The thumb presses this cap, with up to 35 N, to work a pipette's plunger. It goes on a round head 15.8 mm in diameter and 4.5 mm high, whose lower edge is bevelled 0.35 × 0.4 mm and whose top is an open rim of 12.6 mm inside diameter. At the end of the 8.5 mm stroke it enters a well of 20.9 mm bore with 2.75 mm free below the head; it must stay on in use and stand ethanol wipes, and the yearly need is 20,000.

Polypropylene gives enough to be snapped on and to be stripped off a plain mould core. The bead inside the skirt is 0.35 mm high, which takes 0.7 mm or 4.4% off the 15.8 mm bore, and both its flanks slope. It catches under the head's bevelled edge.

The ceiling rests on the head's rim, so the thumb's load never reaches the bead. It is 1.5 mm thick over a 12.6 mm opening. With 35 N spread over that opening, the bending stress is about 6 MPa.

The outside is 19 mm, which leaves at least 0.95 mm all round in the well. The skirt hangs 1.5 mm below the head, inside the 2.75 mm available. The top edge is rounded 2.5 mm for the thumb, and the side has ten facets.

The model, in FreeCAD:

```python
"""Button."""

import math

import FreeCAD as App
import Part
from FreeCAD import Vector

DRAFT = 0.55  # degrees, on the long faces that a core or a mould half slides along
SLOPE = math.tan(math.radians(DRAFT))
BUTTON_D = 19
BUTTON_H = 7.5
BUTTON_EDGE_R = 2.5
BUTTON_WALL = 1.5
FACETS, FACET_TURN, BUTTON_FOOT_R = 10, 11, 0.9
STEM_HEAD_D, STEM_HEAD_H, BEAD, BEAD_RISE = 15.8, 4.5, 0.35, 0.4  # both flanks of the bead slope, so it strips off its core


def facet_outline(radius, z):
    """A regular polygon at height z, with its corners at the given radius."""
    angles = [math.radians(FACET_TURN + i * 360 / FACETS) for i in range(FACETS)]
    points = [Vector(radius * math.cos(a), radius * math.sin(a), z) for a in angles]
    return Part.makePolygon(points + points[:1])


bore, catch = STEM_HEAD_D / 2, BUTTON_H - BUTTON_WALL - STEM_HEAD_H
button = Part.makeCylinder(BUTTON_D / 2, BUTTON_H)
button = button.makeFillet(BUTTON_EDGE_R, [e for e in button.Edges if e.CenterOfMass.z > BUTTON_H - 0.01])
button = button.makeFillet(BUTTON_FOOT_R, [e for e in button.Edges if e.CenterOfMass.z < 0.01])

corner_r = BUTTON_D / 2 + 0.1
top_corner_r = corner_r - BUTTON_H * SLOPE / math.cos(math.pi / FACETS)
facets = Part.makeLoft([facet_outline(corner_r, 0), facet_outline(top_corner_r, BUTTON_H)], True, True)
button = button.common(facets)

# Hollow with a snap bead
ceiling = catch + STEM_HEAD_H
section = [Vector(x, 0, z) for x, z in (
    (0, 0), (bore, 0), (bore - BEAD, catch - 0.3), (bore - BEAD, catch), (bore, catch + BEAD_RISE),
    (bore - STEM_HEAD_H * SLOPE, ceiling), (0, ceiling))]
hollow = Part.Face(Part.makePolygon(section + section[:1])).revolve(Vector(0, 0, 0), Vector(0, 0, 1), 360)
hollow = hollow.makeFillet(0.5, [
    e for e in hollow.Edges if e.CenterOfMass.z > ceiling - 0.01 and isinstance(e.Curve, Part.Circle)])

result = button.cut(hollow)
Part.show(result)
```
